Design the last wheel of a small toy gearbox, which must drive its shaft up to 40 to 60 mN·m and slip beyond that, either way round. It sits loose on a 2 mm steel shaft at 78 rpm. Take as datum the plane through the tips of the driven part's six acetal dogs: they are 0.6 mm high, between radii of 3.5 and 4.6 mm, with flanks 55° from the axis. An acetal pinion of 10 teeth, module 0.5, shifted by +0.35, runs 10.1 mm away, from 0.8 mm below the datum to 3 mm above. On the same axis a wheel 15.9 mm across fills the space from 3 to 5.2 mm. A spring 3.9 mm across, which turns with the gear, bears 5.9 mm above the datum with 8 N, and 10 N when the dogs ride over. The gears are greased, and 100,000 are made a year.

Pinion and driven dogs are acetal, so I mould this gear in nylon to avoid acetal rubbing on itself. It has 30 teeth, shifted by -0.35 to suit the pinion.

The height is tight. When the clutch slips, the gear climbs 0.6 mm, and the next wheel begins at 3 mm. A face 2.2 mm wide leaves 0.2 mm. At 60 mN·m the teeth carry 60/7.5 = 8 N. Near a tooth's tip this acts 1.15 mm above the root. With sharp corners the root would be 0.79 mm thick, and bear 6 × 8 × 1.15 / (2.2 × 0.79²) = 40 MPa. Moist nylon yields at about 45 MPa, so repeated slipping might crack it from the corners. Each corner therefore has a fillet of 0.2 mm, which stays clear of the pinion's tips. The weakest section is then 0.86 mm thick and 1.08 mm below the load, and bears 6 × 8 × 1.08 / (2.2 × 0.86²) = 32 MPa.

Six dogs on the underside match the driven ones. At 10 N and a mean radius of 4.05 mm, flanks of 55° give 10 × 4.05 × tan(35° + friction angle), or 40 to 52 mN·m for 10 to 17° of friction; this is to be tested.

The hub reaches up to the spring. It is 3.8 mm across because the neighbouring wheel passes it with only 0.25 mm to spare. The gate lies on the underside, between the bore and the dogs, where the driven part stays 0.6 mm away; on the hub's end, what is left of it would tilt the spring. The model doesn't show the gate yet.

CAD program (CadQuery, mm):

```python
"""Clutch gear."""

import math
import cadquery as cq

MODULE = 0.5
PINION_SHIFT = 0.35
LARGE_TEETH = 30
TIP_GAIN = 0.1  # long tips on the wheels make up for the slack
BORE_D = 2.12
HUB_OD = 3.8
WHEEL_T, STAGE, FIRST_WHEEL_Z = 2.2, 3, 19
TOOTH_ROOT_R = 0.2  # fillets at the roots of the teeth; they end below the pinion's tips
DOGS = 6
DOG_H = 0.6
DOG_LEAN = 55
CLUTCH_SPRING = (3.9, 0.5, 15.9)  # outside, wire, seat


def polar(length, angle):
    return length * math.cos(math.radians(angle)), length * math.sin(math.radians(angle))


WHEEL_Z = [FIRST_WHEEL_Z - STAGE * k for k in range(4)]


def lean(length, draft):
    return abs(length) * math.tan(math.radians(draft))


def teeth(count, shift=0.0):
    """The outline of an involute gear, 20 degrees, with a tooth on +x, and its root radius."""
    pitch, pressure = MODULE * count / 2, math.radians(20)
    base, root, tip = pitch * math.cos(pressure), pitch - MODULE * (1.25 - shift), pitch + MODULE * (1 + shift) + TIP_GAIN

    def half_angle(r):
        here = math.acos(min(base / r, 1))
        return math.degrees((math.pi / 2 + 2 * shift * math.tan(pressure)) / count + math.tan(pressure) - pressure - math.tan(here) + here)

    radii = (base, (base + tip) / 2, tip)
    profile = cq.Workplane("XY")
    for k in range(count):
        middle = 360 * k / count
        rising, falling = ([polar(r, middle + s * half_angle(r)) for r in radii] for s in (-1, 1))
        feet = [polar(root, middle + s * half_angle(base)) for s in (-1, 1)]
        profile = profile.lineTo(*feet[0]) if k else profile.moveTo(*feet[0])
        profile = (
            profile.lineTo(*rising[0])
            .threePointArc(rising[1], rising[2])
            .lineTo(*falling[2])
            .threePointArc(falling[1], falling[0])
            .lineTo(*feet[1])
        )
    return profile.close(), root


DOG_R = (3.5, 4.6)


def dog():
    """Face tooth of the slip clutch; its flanks lean, so they ride over each other under an overload, either way round."""
    def level(wider):
        return [(r, s * (lean(r, 90 / DOGS) + wider - 0.03)) for r, s in ((DOG_R[0], -1), (DOG_R[1], -1), (DOG_R[1], 1), (DOG_R[0], 1))]

    run = lean(DOG_H / 2, DOG_LEAN) / math.cos(math.radians(90 / DOGS))
    return (
        cq.Workplane("XY")
        .polyline(level(run)).close()
        .workplane(offset=-DOG_H)
        .polyline(level(-run)).close()
        .loft(ruled=True)
    )


profile, root = teeth(LARGE_TEETH, -PINION_SHIFT)
gear = (
    profile.extrude(WHEEL_T)
    .edges("|Z")
    .filter(lambda e: math.hypot(e.Center().x, e.Center().y) < root + 0.01)  # the innermost edges, two to a tooth
    .fillet(TOOTH_ROOT_R)
)

hub_top = CLUTCH_SPRING[2] - WHEEL_Z[3]
hub = (
    cq.Workplane("XZ")
    .polyline([
        (0, WHEEL_T),
        (HUB_OD / 2 + lean(hub_top - WHEEL_T, 0.5), WHEEL_T),
        (HUB_OD / 2, hub_top),
        (0, hub_top),
    ])
    .close()
    .revolve(360, (0, 0), (0, 1))
)
gear = gear.union(hub)

tooth = dog()
for k in range(DOGS):
    gear = gear.union(tooth.rotate((0, 0, 0), (0, 0, 1), 360 * k / DOGS))

result = gear.faces(">Z").workplane(origin=(0, 0, 0)).hole(BORE_D)
```
